A quartz collimating lens lies in the floor of a drawer that slides 200 mm forward to print a wafer and back again. Design the part that keeps the lens in its seat without shading the beam, which comes from above at 405 nm.

Datum is the lens's axis in the floor's top face. The lens is 130 mm across, in a recess of 130.2 mm. Its 4 mm rim ends level with the floor. On top it has a flat land from radius 61.1 to 65 mm; inside that, the crown rises 8 mm. The hole under the lens is 122 mm wide and limits the beam. The floor has four M3 threads at radius 70 mm, at 45° to the drawer's travel. The drawer's sides stand 89 mm from the axis, and its front 75 mm.

The lens weighs 240 g; allow for 5 g in transport. Thirty a year.

The lens rests by its own weight, so the part only has to stop it lifting and rattling. A flat ring over the rim stops the lifting, but screwed straight to the floor it wouldn't surely stop the rattling: rim and floor are level, so a rim 0.1 mm low would leave the lens 0.1 mm loose, and one 0.1 mm high would take the screws' pull on bare glass. So an M3 washer, 0.5 mm thick, lies between ring and floor at each screw, and a 10 mm dab of neutral-cure silicone fills the gap over the lens's flat land there. With either rim the gap is 0.4 to 0.6 mm, and only silicone touches the glass from above. It sets before the drawer is moved. The washers are 7 mm wide and end 1.4 mm short of the recess, and M3x8 screws still reach 4.5 mm into the floor.

- **Bore, 124 mm.** It covers the outer 3 mm of the lens's flat land and stays 0.9 mm clear of the crown. It is wider than the 122 mm hole below, so it takes nothing from the beam.
- **Outside, 148 mm.** This leaves 2.3 mm of metal outside the 3.4 mm screw holes, and 1 mm to the drawer's front.
- **Thickness, 3 mm.** In transport the lens pushes with 0.24 kg x 5 x 9.81 = 12 N, or 3 N on each dab. Even halfway along the 99 mm between two screws, 3 N would give only (3 x 99 / 4) / 12.9 = 6 MPa on the 8.6 x 3 mm left beside a screw hole. The dabs lie at the screws, where it gives less, so the ring stays flat.

It is laser-cut from 5052 sheet, with no machining. Black anodising keeps stray light from being thrown back into the drawer.

The part in FreeCAD (millimetres):

```python
"""Lens ring."""

import math

import FreeCAD as App
import Part
from FreeCAD import Vector


def circle(count, radius, start=0):
    angles = [math.radians(start + 360 * k / count) for k in range(count)]
    return [Vector(radius * math.cos(a), radius * math.sin(a), 0) for a in angles]


CLEARANCE = {3: 3.4, 4: 4.5, 5: 5.5, 6: 6.6, 8: 9}
COLLIMATOR_D = 130
LENS_RING_T = 3
LENS_RING_SCREWS = circle(4, 70, 45)

ring = Part.makeCylinder(148 / 2, LENS_RING_T)
bore = Part.makeCylinder((COLLIMATOR_D - 6) / 2, LENS_RING_T)

# Clearance holes for screws; a 0.5 washer under the ring at each leaves room for silicone over the lens's rim
holes = [Part.makeCylinder(CLEARANCE[3] / 2, LENS_RING_T, spot) for spot in LENS_RING_SCREWS]

result = ring.cut([bore] + holes)
Part.show(result)
```
